This piece ends the column of a desk lamp and holds the root of its neck. Datum: the face that rests on the column; the lamp's front is forward.

- Column top: face 27.6 mm across, with a centring socket 20 mm in diameter and 8.5 mm deep.
- A steel tube with M10 x 1 thread comes up the axis to 5.5 mm above the datum. It pulls down on this piece with 3,000 N.
- Neck: brass tube of 18 mm outside diameter, leaning back 48 degrees from upright. Its axis crosses the height of 26.5 mm at 5 mm behind the column's axis, and its end lies 12.5 mm further down along the tube. A half-round notch in the lower side of that end, 11 mm wide and 5.5 mm deep, keeps the tube's wall out of the wires' way. It is fixed for good.
- A 5 mm wire sleeve passes from tube to neck and must meet no sharp edge.
- Load: 100 N down, 111 mm forward of the axis.
- Polishable brass look, 3,000 a year.

The cap is the upper nut of the column and the root of the neck in one. It is turned from C360 brass bar, which taps well and takes silver braze.

The spigot is 19.9 mm across and 8 mm long. From its end a 9 mm hole runs up 26 mm, and the first 16 mm are tapped M10 x 1, so the tube has 13.5 mm of engagement. The untapped bore above leads the wires on.

The neck's socket is milled with the piece tilted by 48 degrees. It is 18.1 mm across, which leaves 0.1 mm for braze. Its floor stays above the thread, opens into the bore, and is deburred before brazing.

The body is about 36 mm across where the socket digs deepest, and narrows to a 27 mm bead at the top. In front of the socket about 2.4 mm of brass remains at the thinnest place. At the back the socket breaks through the bead, which follows from the neck's lean and position.

CAD program (CadQuery, mm):

```python
"""Cap."""

from math import cos, radians, sin, tan
import cadquery as cq

LAMP_THREAD = 10
PITCH = 1
TAP_DRILL = LAMP_THREAD - PITCH
BRAZE_GAP = 0.1  # on the diameter
CHAMFER = 0.5  # on the spigot's end
DRILL_POINT = 118
CAP_H = 26.5
SPIGOT_D = 20
SPIGOT_H = 8
SPIGOT_PLAY = 0.1
CAP = [(15.8, 0), (17.1, 1.2), (17.1, 3.8, 1.8), (16.7, 13.8, 7.6), (15.4, 18.3, 2.7), (14.4, 20.2, 1.6), (13.2, 20.6), (13, 24.2), (13.7, 25), (13, CAP_H, 1)]
CAP_DRILL, CAP_TAP = 26, 16  # depths from the spigot's end
NECK_D = 18
NECK_LEAN = 48
NECK_OFFSET = 5  # behind the column's axis, on top of the cap
NECK_LAP = 12.5
NECK_AXIS = cq.Plane(
    origin=(0, NECK_OFFSET, CAP_H),
    xDir=(1, 0, 0),
    normal=(0, sin(radians(NECK_LEAN)), cos(radians(NECK_LEAN))),
)


def trace(sketch, points):
    """Lines and arcs through the points of a profile."""
    for x, z, *radius in points:
        if radius:
            sketch = sketch.radiusArc((x, z), -radius[0])
        else:
            sketch = sketch.lineTo(x, z)
    return sketch


def point_height(d):
    return d / 2 / tan(radians(DRILL_POINT / 2))


def drilled(d, depth):
    """What a twist drill takes away, from z = 0 up."""
    return (
        cq.Workplane("XZ")
        .polyline([(0, 0), (d / 2, 0), (d / 2, depth), (0, depth + point_height(d))])
        .close()
        .revolve(360, (0, 0, 0), (0, 1, 0))
    )


def spigot():
    r = (SPIGOT_D - SPIGOT_PLAY) / 2
    return [(r - CHAMFER, -SPIGOT_H), (r, CHAMFER - SPIGOT_H), (r, 0)]


cap = (
    trace(cq.Workplane("XZ").moveTo(0, -SPIGOT_H), [*spigot(), *CAP, (0, CAP_H)])
    .close()
    .revolve(360, (0, 0, 0), (0, 1, 0))
)

thread = cq.Workplane("XY", origin=(0, 0, -SPIGOT_H)).circle(LAMP_THREAD / 2).extrude(CAP_TAP)
neck = (
    cq.Workplane(NECK_AXIS)
    .workplane(offset=-NECK_LAP)  # in the cap
    .circle((NECK_D + BRAZE_GAP) / 2)
    .extrude(3 * NECK_LAP)
)

result = (
    cap.cut(drilled(TAP_DRILL, CAP_DRILL).translate((0, 0, -SPIGOT_H)))
    .cut(thread)
    .cut(neck)
)
```
